Inside a mower a lead screw raises the cutting deck along two rods. This part ties their upper ends together and carries the drive. Origin on the screw's axis, at the upper face of its top bearing; z up, mm.

- Bearing 625: 16 across, 5 high, pressed on the screw. The lower bearing takes the thrust.
- Rods: 8 across, at (±64, −31), ending at z 19.5, tapped M4.
- Ball bearings, 15 across, rise round them to z 17.5.
- Lid above: z 11.5, with domes over the rods, inside 22.2 across at the mouth and 21.8 at z 22.5, then coned to 10 across at z 25.2.
- Gearmotor below, face at z 0, axis (0, 28): spigot 7, M3 holes at x ±8.5. Its pinion meets a 40 mm gear on the screw at z 6 to 10.
- Limit switch, one screw, at (−24.5, −3), face at z 0.
- If the switch fails, the nut must stop at z −8: 150 N upward.
- Dry. 60,000 a year.

One moulding can hold bearing, motor and switch, so the gears' distance depends on a single tool. Glass-filled nylon is stiff enough.

The base is a 3 mm plate under the gears. The ball bearings rise above it, so the plate grows two hats, 22 mm across at the foot, 21.2 mm at the top and 16.2 mm inside, that fit in the lid's domes. Each hat's top, 3 mm thick over the rod, is screwed to its rod's end.

A 21 mm boss reaches down to z −8. It houses the screw's bearing in a 16.15 mm seat, a slip fit for assembly, with 0.2 mm of end play so that thrust stays on the lower bearing. Its end face is the nut's stop.

With 150 N midway between rods 128 mm apart, the plate sees 4.8 N m. Its 68 mm of solid width would reach 47 MPa alone; ribs 4.5 mm high beside the gears stiffen it, though their tips then carry more stress than the plate.

The screw stands 31 mm off the line between the rods, so the same push also tilts the bridge with 150 × 31 = 4.65 N m. Each rod's end takes half, 2.3 N m. Over the 3.5 mm from its axis to the edge of the rod's end face, inside a 0.5 mm chamfer, the M4 screw there then pulls with some 0.7 kN, well within its strength. The tilt also lifts the pinion toward the lid, 1.5 mm above it: load the first mouldings with 150 N at the boss and see that it stays clear.

The model, in FreeCAD:

```python
"""Lift bridge, in the mower's coordinates: the brief's origin lies at (0, -102, 216). The front is -y, the left +x."""

import math
import FreeCAD as App
import Part
from FreeCAD import Vector

SIDES = (-1, 1)  # right, left


def tan(degrees):
    return math.tan(math.radians(degrees))


def pairs(*places):
    """Each place on the right and on the left."""
    return [(side * x, *rest) for x, *rest in places for side in SIDES]


def both(half):
    """A whole outline from the corners of its left half, front to rear."""
    return [*half, *[(-x, *rest) for x, *rest in reversed(half) if x]]


WALL = 3
THIN = 2.5
DRAFT = 1.5
RIB_DRAFT = 0.6
SMALL_ROOT = 0.8
BIG, SMALL = 4.2, 2.9  # thread-forming screws ST4.2 and ST2.9
PILOT = {BIG: 3.3, SMALL: 2.3}
CLEAR = {BIG: 4.6, SMALL: 3.3, 3: 3.4, 4: 4.5}
FLOAT = 15
CUP_FLANGE_Z = 186
LINEAR_Z = 173.5
LINEAR_D = 15
LINEAR_LONG = 45
HAT_R, HAT_Z, GUIDE_TOP = 10.8, LINEAR_Z + LINEAR_LONG + FLOAT + 0.5, 235.5  # the bridge's hats hold the rods' upper ends, and stand in the lid's domes
GUIDES = pairs((64, -133))
GUIDE_D = 8
SCREW_Y = -102
LEAD_SEAT_D, LEAD_END_PLAY = 16.15, 0.2  # both 625 bearings are pressed on the screw, and slip into their seats; the upper seat is in this part
NUT_LIP = 4
BRIDGE_Z = 216
MODULE = 1
GEAR_TEETH = 38
PINION_TEETH = 18
LIFT_MOTOR_Y, LIFT_MOTOR_SCREWS, HOME_SWITCH = SCREW_Y + MODULE * (GEAR_TEETH + PINION_TEETH) / 2, pairs((8.5, 0)), (-24.5, -105)


def outline(corners, z=0, by=0.0):
    """The outline (x, y, corner radius), moved inward by `by`."""
    spots, arcs, edges = [Vector(x, y, z) for x, y, _ in corners], [], []
    for k, spot in enumerate(spots):
        back = (spots[k - 1] - spot).normalize()
        on = (spots[(k + 1) % len(spots)] - spot).normalize()
        radius, half = corners[k][2], back.getAngle(on) / 2
        leg = radius / math.tan(half)
        inward = (back + on).normalize()
        centre = spot + inward * (radius / math.sin(half))
        points = (spot + back * leg, centre - inward * radius, spot + on * leg)
        arcs.append([centre + (p - centre) * ((radius - by) / radius) for p in points])
    for arc, following in zip(arcs, arcs[1:] + arcs[:1]):
        edges += [Part.Arc(*arc).toShape(), Part.LineSegment(arc[2], following[0]).toShape()]
    return Part.Wire(edges)


def prism(corners, z0, z1, draft):
    """The outline, drawn from z0 to z1; draft narrows it toward z1."""
    return Part.makeLoft([outline(corners, z0), outline(corners, z1, abs(z1 - z0) * tan(draft))], True, True)


def block(x, y, length, width, z0, z1, draft, turn=0.0):
    """A rectangular block, length by width at z0, turned about z; draft narrows it toward z1."""
    high = abs(z1 - z0)
    by, i, j = high * tan(draft), length / 2, width / 2
    shape = Part.makeWedge(-i, 0, -j, by - j, by - i, i, high, j, j - by, i - by)
    upright = App.Rotation(Vector(1, 0, 0), math.copysign(90, z1 - z0))
    shape.Placement = App.Placement(Vector(x, y, z0), App.Rotation(Vector(0, 0, 1), turn) * upright)
    return shape


def peg(x, y, z0, z1, d, draft=0.0):
    """A round peg or hole, d across at z0; draft narrows it toward z1."""
    foot, way, high = Vector(x, y, z0), Vector(0, 0, z1 - z0), abs(z1 - z0)
    if draft:
        return Part.makeCone(d / 2, d / 2 - high * tan(draft), high, foot, way)
    return Part.makeCylinder(d / 2, high, foot, way)


def spun(profile, x=0, y=0):
    """A profile (radius, z) revolved about z."""
    points = [Vector(x + r, y, z) for r, z in profile]
    return Part.Face(Part.makePolygon(points + points[:1])).revolve(Vector(x, y, 0), Vector(0, 0, 1), 360)


def rib(a, b, z0, z1, thick):
    """A rib from a to b, with its root at z0."""
    dx, dy = b[0] - a[0], b[1] - a[1]
    return block((a[0] + b[0]) / 2, (a[1] + b[1]) / 2, math.hypot(dx, dy), thick, z0, z1, RIB_DRAFT, math.degrees(math.atan2(dy, dx)))


def pilot(x, y, mouth, floor, screw=BIG):
    return peg(x, y, mouth, floor, PILOT[screw], RIB_DRAFT)


def inside_corners(part, least=4):
    """The edges at the roots of the bosses, hats and ribs, and those between ribs and hats, less the short ones at the ends and tops of ribs."""
    corners = []
    for face in part.Faces:
        if min(abs(face.CenterOfMass.z - z) for z in (BRIDGE_Z, top)) < 1e-3:
            for wire in face.Wires:
                if not wire.isSame(face.OuterWire):
                    corners += [e for e in wire.Edges if e.Length > least]
    for e in part.Edges:
        c = e.CenterOfMass
        if e.Length > least and abs(c.z - top - 2.25) < 0.3 and math.hypot(abs(c.x) - rod_x, c.y - rod_y) < HAT_R + 0.2:
            corners.append(e)
    return corners


NUT_TOP = CUP_FLANGE_Z + WALL + FLOAT + NUT_LIP

top, (rod_x, rod_y) = BRIDGE_Z + WALL, GUIDES[1]
plan = both([(rod_x + 12, rod_y - 12, 10), (rod_x + 12, rod_y + 10, 10), (17, LIFT_MOTOR_Y + 16, 12)])

hats = []
for x, y in GUIDES:
    hat = Part.makeCone(HAT_R + 0.2, HAT_R - 0.2, GUIDE_TOP + WALL - top, Vector(x, y, top))
    hats.append(hat.makeFillet(2, [e for e in hat.Edges if e.CenterOfMass.z > GUIDE_TOP + WALL - 0.01]))

bridge = prism(plan, BRIDGE_Z, top, DRAFT).multiFuse([
    peg(0, SCREW_Y, NUT_TOP, BRIDGE_Z, 21, -DRAFT),
    peg(*HOME_SWITCH, top, top + 6, 2 * (SMALL + WALL * tan(RIB_DRAFT)), -RIB_DRAFT),
    rib((7.5 - rod_x, rod_y - 6), (rod_x - 7.5, rod_y - 6), top, top + 4.5, THIN),
    *[rib((side * (rod_x - 6), rod_y + 8), (side * 24, LIFT_MOTOR_Y - 6), top, top + 4.5, THIN) for side in SIDES],
    *hats,
]).removeSplitter()
bridge = bridge.makeFillet(SMALL_ROOT, inside_corners(bridge))

bridge = bridge.cut(block(HOME_SWITCH[0] + 11.6, HOME_SWITCH[1], 4, 8.4, BRIDGE_Z, BRIDGE_Z - 1, -DRAFT))  # a flat seat for the home switch
seat, floor = LEAD_SEAT_D / 2, BRIDGE_Z + LEAD_END_PLAY
bridge = bridge.cut(spun([(0, NUT_TOP), (8.5, NUT_TOP), (seat, BRIDGE_Z - 5), (seat, floor), (6, floor), (6, top), (0, top)], 0, SCREW_Y))  # seat for a 625 bearing
holes = [peg(0, LIFT_MOTOR_Y, BRIDGE_Z, top, 7.2), *[peg(x, LIFT_MOTOR_Y, BRIDGE_Z, top, CLEAR[3]) for x, _ in LIFT_MOTOR_SCREWS]]
for x, y in GUIDES:
    holes += [peg(x, y, HAT_Z, BRIDGE_Z, LINEAR_D + 1.2, -RIB_DRAFT), peg(x, y, HAT_Z, GUIDE_TOP, GUIDE_D + 0.1), peg(x, y, GUIDE_TOP, GUIDE_TOP + WALL, CLEAR[4])]
holes.append(pilot(*HOME_SWITCH, BRIDGE_Z, top + 6, SMALL))
for hole in holes:
    bridge = bridge.cut(hole)

result = bridge.removeSplitter()
Part.show(result)
```
